- Job: the trough under an indoor delivery robot's chassis plate. It encloses the battery from below and carries the battery's door.
- Datum: floor under the drive axle; x rearward, z up, mm.
- Chassis plate: underside at z = 115, 3.04 thick. It is open over the battery, 225.4 × 111.4 about x = -8, as the pack stands up through it to z = 123.6; over the battery's plug, for the lead; and behind x = 258 within y = ±52, where the driver's air rises. Shelf-post screws (M5) come up through it at x = -80, y = ±78.
- Battery: 222 × 110 × 48, 2.3 kg, centred at x = -7, underside at z = 75.6. Its plug needs 50 ahead of it. It leaves downward.
- Door: hooks over this part's floor behind x = 117; two M4 screws from ahead at y = ±42, z = 89.
- Wheel boxes: sides at y = ±90; their fixing ears lie under the plate from |y| = 73 outward, |x| = 103 to 127.
- Motor driver above, x = 157 to 254, needs cooling air.
- Snap-in switch, 20 body, at x = 272, y = -40, worked from below.
- Rear wall: inner face at x = 298.8, up to 2 out of place.
- Wet floors; 300 a year.

The part has to hang a 2.3 kg pack under a plate and still open downward. A hat section does both: its floor and sides make the trough, and its flanges give a flat seat for spot welds to the chassis plate. I fold it from 1.52 steel, 132 wide and 39 deep, which needs no tooling at 300 a year.

- The floor opening is 285 × 111.4. That leaves 0.7 each side of the pack and room ahead for its plug.
- A folded nose closes the front and takes two M4 clinch nuts for the door screws.
- The flanges reach y = ±88, just inside the wheel boxes, and are notched where the boxes' ears need the same plate surface.
- Eight slots of 80 × 4 let air in under the driver.
- The rear end stops 3 short of the wall, more than its 2 of scatter.
- Holes of 6.3 pass the M5 post screws with room for welding error.

CAD program (CadQuery, mm):

```python
"""Spine: the trough under the chassis plate. x and y are the brief's; z = 0 is the underside of its floor, 76 above the brief's datum."""

import cadquery as cq

T_SKIN = 1.21
T_FRAME = 1.52
T_PLATE = 3.04
WIDE = {3: 3.8, 4: 5.2, 5: 6.3, 6: 7.5}  # across bends and welds
CLINCH = {3: 4.2, 4: 5.4, 5: 6.4, 6: 8.7}
HALF_L = 300
IN_L = HALF_L - T_SKIN
SILL_Z = 118
TAB_Z = 76
SHELL_PLAY = 3
CHASSIS_Z = SILL_Z - T_PLATE
BOX_FLANGE_X = 127
BOX_EAR = (103, 73)
SPINE_HALF = 66
SPINE_X = (-180, IN_L - SHELL_PLAY)
SPINE_NOSE_X = SPINE_X[0] - 4
BATTERY = (222, 110, 48)
BATTERY_PLAY, BATTERY_SWING = 0.7, 2  # the pack's front edge needs more room as it swings up
BATTERY_WELL = (BATTERY[0] + 2 * BATTERY_PLAY + BATTERY_SWING, BATTERY[1] + 2 * BATTERY_PLAY)
DOOR_X = (-168, 117)
DOOR_SCREWS = [(-42, 89), (42, 89)]
RELEASE_AT, RELEASE_HOLE = (272, -40), 20  # under the spine, in reach of a finger from behind
SHELF_POSTS = [(x, s * y) for x, y in ((-80, 78), (140, 106)) for s in (-1, 1)]


def holes(points, d, plane="XY", origin=(0, 0, 0), reach=4):
    """Cylinders that cut holes through the sheet that lies at a plane."""
    return cq.Workplane(plane, origin=origin).pushPoints(points).circle(d / 2).extrude(reach, both=True)


high, lip = CHASSIS_Z - TAB_Z, SPINE_HALF + 22
inner = SPINE_HALF - T_FRAME

# the trough, bent with the inside radius T_FRAME
spine = (
    cq.Workplane("YZ", origin=(SPINE_X[0], 0, 0))
    .polyline([
        (-lip, high - T_FRAME), (-SPINE_HALF, high - T_FRAME), (-SPINE_HALF, 0),
        (SPINE_HALF, 0), (SPINE_HALF, high - T_FRAME), (lip, high - T_FRAME),
        (lip, high), (inner, high), (inner, T_FRAME),
        (-inner, T_FRAME), (-inner, high), (-lip, high),
    ])
    .close()
    .extrude(SPINE_X[1] - SPINE_X[0])
)
# outsides of the bends, then their insides
for depth, radius in ((0, 2 * T_FRAME), (T_FRAME, T_FRAME)):
    spine = (
        spine.edges("|X")
        .filter(lambda e: abs(e.Center().y) < lip - 1
                and abs(min(e.Center().z, high - e.Center().z) - depth) < 0.01)
        .fillet(radius)
    )

end = (
    cq.Workplane("XZ")
    .polyline([
        (SPINE_NOSE_X, high - 0.5), (SPINE_NOSE_X, 0), (SPINE_X[0] + 1, 0),
        (SPINE_X[0] + 1, T_FRAME), (SPINE_NOSE_X + T_FRAME, T_FRAME), (SPINE_NOSE_X + T_FRAME, high - 0.5),
    ])
    .close()
    .extrude(SPINE_HALF - 2 * T_FRAME - 0.5, both=True)
    .edges(cq.selectors.NearestToPointSelector((SPINE_NOSE_X, 0, 0)))
    .fillet(2 * T_FRAME)
    .edges(cq.selectors.NearestToPointSelector((SPINE_NOSE_X + T_FRAME, 0, T_FRAME)))
    .fillet(T_FRAME)
)
spine = spine.union(end)
spine = spine.cut(holes(SHELF_POSTS[:2], WIDE[5], origin=(0, 0, high)))

# for the wheel boxes' ears
ears = (
    cq.Sketch()
    .rarray(BOX_EAR[0] + BOX_FLANGE_X, 2 * lip, 2, 2)
    .rect(BOX_FLANGE_X - BOX_EAR[0] + 5, 2 * (lip - BOX_EAR[1] + 1.5))
    .reset()
    .vertices()
    .fillet(3)
)
spine = spine.cut(cq.Workplane("XY", origin=(0, 0, high)).placeSketch(ears).extrude(-T_FRAME))

# cooling air comes in here
vents = cq.Workplane("XY").center(184, 0).rarray(12, 1, 8, 1).slot2D(80, 4, 90).extrude(T_FRAME)
# the battery and its plug come out downward
door = (
    cq.Workplane("XY")
    .center(sum(DOOR_X) / 2, 0)
    .rect(DOOR_X[1] - DOOR_X[0], BATTERY_WELL[1])
    .extrude(T_FRAME)
    .edges("|Z")
    .fillet(2)
)
spine = spine.cut(vents).cut(door)

spine = spine.cut(holes([(y, z - TAB_Z) for y, z in DOOR_SCREWS], CLINCH[4], "YZ", (SPINE_NOSE_X, 0, 0)))
spine = spine.cut(holes([RELEASE_AT], RELEASE_HOLE))

result = spine
```
